The side frame of a small tracked robot is two aluminium plates, 15 mm apart, with sprung wheel arms between them. We need the post that holds the plates apart; 2,400 go out each year. The inner plate is 5 mm thick. The outer one is 3 mm, has 5.5 mm holes, and must come off from outside for service while the posts stay put. Depending on its place, the same post is the pivot for a bronze bush of 8.0 mm bore, the stop that a 5 mm steel arm strikes midway between the plates with up to 150 N, a rail under a sliding aluminium block, or a dowel in an 8.1 mm hole. It lives in wet silt.

One post for all these places means one setting on the lathe for 2,400 pieces. Its outside is 7.9 mm, which gives the bush 0.1 mm of play and still locates the block.

Stainless bar suits the wet silt and the rubbing bronze. The shoulder-to-end length of 15 mm sets the gap between the plates directly.

To stay put when the outer plate comes off, the inner end is a 6.03 mm spigot, pressed into a 6 mm reamed hole up to the shoulder. It is 4.5 mm long, so it ends inside the 5 mm plate. The outer end is tapped M5, 8.5 mm deep, for a screw through the outer plate.

The thread makes the post hollow at mid-length, where an arm strikes. Even taken as simply supported, 150 N gives 150 · 15 / 4 / 40.6 = 14 MPa, so the hole costs nothing that matters. A small chamfer leads the spigot into the plate.

The part in OpenSCAD (millimetres):

```openscad
// Spacer.

$fn = 96;
eps = 0.01;

PITCH = 0.8;  // M5
EDGE = 0.3;
STUD_PRESS = 0.03;
GAP = 15;
INNER_T = 5;
POST_D = 8;
PIVOT_PLAY = 0.1;
// every post is pressed into the inner plate, up to a shoulder
POST_SPIGOT = 6;
POST_SPIGOT_L = INNER_T - 0.5;
POST_THREAD = 8.5;

module bore(d, depth) {
    translate([0, 0, -depth])
        cylinder(d = d, h = depth + eps);
}

module tapped(d, pitch, thread, drill) {
    bore(d, thread);
    bore(d - pitch, drill);
}

module post() {
    r = (POST_D - PIVOT_PLAY) / 2;
    spigot_r = (POST_SPIGOT + STUD_PRESS) / 2;

    difference() {
        rotate_extrude()
            polygon([
                [0, -POST_SPIGOT_L],
                [spigot_r - EDGE, -POST_SPIGOT_L],
                [spigot_r, -POST_SPIGOT_L + EDGE],
                [spigot_r, 0],
                [r, 0],
                [r, GAP - EDGE],
                [r - EDGE, GAP],
                [0, GAP]
            ]);
        translate([0, 0, GAP])
            tapped(5, PITCH, POST_THREAD, POST_THREAD + 1.3);
    }
}

post();
```
